Needed: the moving closure of a small air valve at 6.3 bar, 5,000 a year. It lies loose in its housing and has to find its seat by itself.

From the seat's lip, backward, in mm:
- The lip is a metal ring, 5.8 inside and 6.4 outside.
- The housing's bore is 9, as far back as 10.5; then 7 to a ledge at 13.5.
- A spring stands on that ledge, 6.5 outside, 5.5 inside, 9.1 long when the valve is shut, 1.9 N. It needs centring on the part.
- A hollow stem, 4.2 outside and 3.2 inside, lands on the middle of the front face, must seal there too, and pushes the part back 1.5.
- Supply air flows past on its way to the seat: at least 14 mm².
- Oil mist and damp in the air.

Both the seat and the stem seal on the same front face, so that face is flat rubber and the metal parts carry the lips. Nitrile stands the oil. A hard grade, 90 Shore A, keeps narrow lips from cutting in. The piece is compression moulded, and the mould parts at the back of the body, so no flash reaches the sealing face.

The body is 7.5 mm across, which overlaps the lip by about 0.5 mm all round. It is 4.5 mm long, and the lip beds 0.1 mm into its face, so the spring behind it has its 9.1 mm (13.5 + 0.1 - 4.5).

Four rounded ribs reach 8.6 mm across. They guide it in the 9 mm bore with 0.2 mm a side and leave about 17 mm² between them for the air.

A shank at the back, 5 mm across and 2 mm long, sits inside the spring and centres it. It tapers slightly, for release from the mould and easy entry.

The part in CadQuery (millimetres):

```python
"""Valve poppet. The front face is at z = 0 and backward is -z; the seat's lip beds 0.1 into that face, to z = -0.1."""

import cadquery as cq

POPPET_D = 7.5
POPPET_L = 4.5
POPPET_SHANK_D = 5
POPPET_SHANK_L = 2
POPPET_RIBS, POPPET_RIB_W, POPPET_OVER_RIBS = 4, 1.4, 8.6  # guide it in the housing's bore
BREAK = 0.3

shank = (
    cq.Workplane("XZ")
    .polyline(
        [
            (0, -POPPET_L),
            (POPPET_SHANK_D / 2, -POPPET_L),
            (POPPET_SHANK_D / 2 - BREAK, -POPPET_L - POPPET_SHANK_L),
            (0, -POPPET_L - POPPET_SHANK_L),
        ]
    )
    .close()
    .revolve(360, (0, 0, 0), (0, 1, 0))
)

poppet = (
    cq.Workplane("XY")
    .circle(POPPET_D / 2)
    .extrude(-POPPET_L)
    .polarArray((POPPET_OVER_RIBS - POPPET_RIB_W) / 2, 0, 360, POPPET_RIBS)
    .circle(POPPET_RIB_W / 2)
    .extrude(-POPPET_L)
    .union(shank)
)

result = poppet
```
